- Common earthing point of a 10 kV switch room. It joins the cable screens, the earthing switch and the site's earth electrode to the steel cabin.
- Positions run across the cabin from its middle, positive toward the switch bay, in mm.
- Supports: stainless bosses tapped M12 at -700 and 100. Their faces stand 25 off the rear of a steel wall.
- The earthing switch's 95 mm² lead shares the bolt at 100.
- Three cable screens connect at -630, -420 and -210, and the electrode at -100, all with M12 bolts.
- Between the bays, at -19, the bar passes through an opening 37.8 high and 10.8 deep in a steel sheet.
- Fault current: 12.5 kA.
- Ventilated, sometimes damp.
- Each kiosk has one: 120 a year.

Six M12 connections lie in one straight line, so a sawn and drilled flat bar is enough. It runs through both bays in one piece, with no joint between them.

Copper carries the fault in a bar small enough for the opening. At 31.75 × 4.76 mm it passes with 3 mm to spare on every side. The weakest section is across a hole: (31.75 − 13.5) × 4.76 = 87 mm². There 12,500 / 87 = 144 A/mm², which heats copper by 0.018 × 144² / 3.45 = 108 K a second. Between holes the bar has 151 mm² and stays cooler. The fault test has to confirm this.

The bar is 840 mm long and runs 20 mm past its end holes, which leaves 13 mm of metal beyond each. All six holes are 13.5 mm, so one drill does them and M12 bolts have some play. Tin keeps the bolted faces from tarnishing in damp air.

The part in FreeCAD (millimetres):

```python
"""HV earth bar."""

import FreeCAD as App
import Part
from FreeCAD import Vector

PLATE_5 = 4.76
CLEAR = {4: 4.5, 5: 5.5, 6: 6.6, 8: 9, 10: 11, 12: 13.5, 16: 17.5, 20: 21}  # clearance holes
POLE_PITCH, SWITCH_X = 210, 420
POLE_X = [SWITCH_X + k * POLE_PITCH for k in (-1, 0, 1)]
HV_EARTH_X = (-700, 100)
HV_EARTH_W = 31.75
ELECTRODE_X = -100
BAR_END = 20


def flat_bar(w, thick, low, high):
    """A bar along Y from low to high."""
    return Part.makeBox(w, high - low, thick, Vector(-w / 2, low, 0))


def along_bar(d, thick, *stations):
    return [Part.makeCylinder(d / 2, thick + 2, Vector(0, y, -1)) for y in stations]


bar = flat_bar(HV_EARTH_W, PLATE_5, HV_EARTH_X[0] - BAR_END, HV_EARTH_X[1] + BAR_END)
holes = along_bar(CLEAR[12], PLATE_5, *HV_EARTH_X, ELECTRODE_X, *(-x for x in POLE_X))
result = bar.cut(holes)
Part.show(result)
```
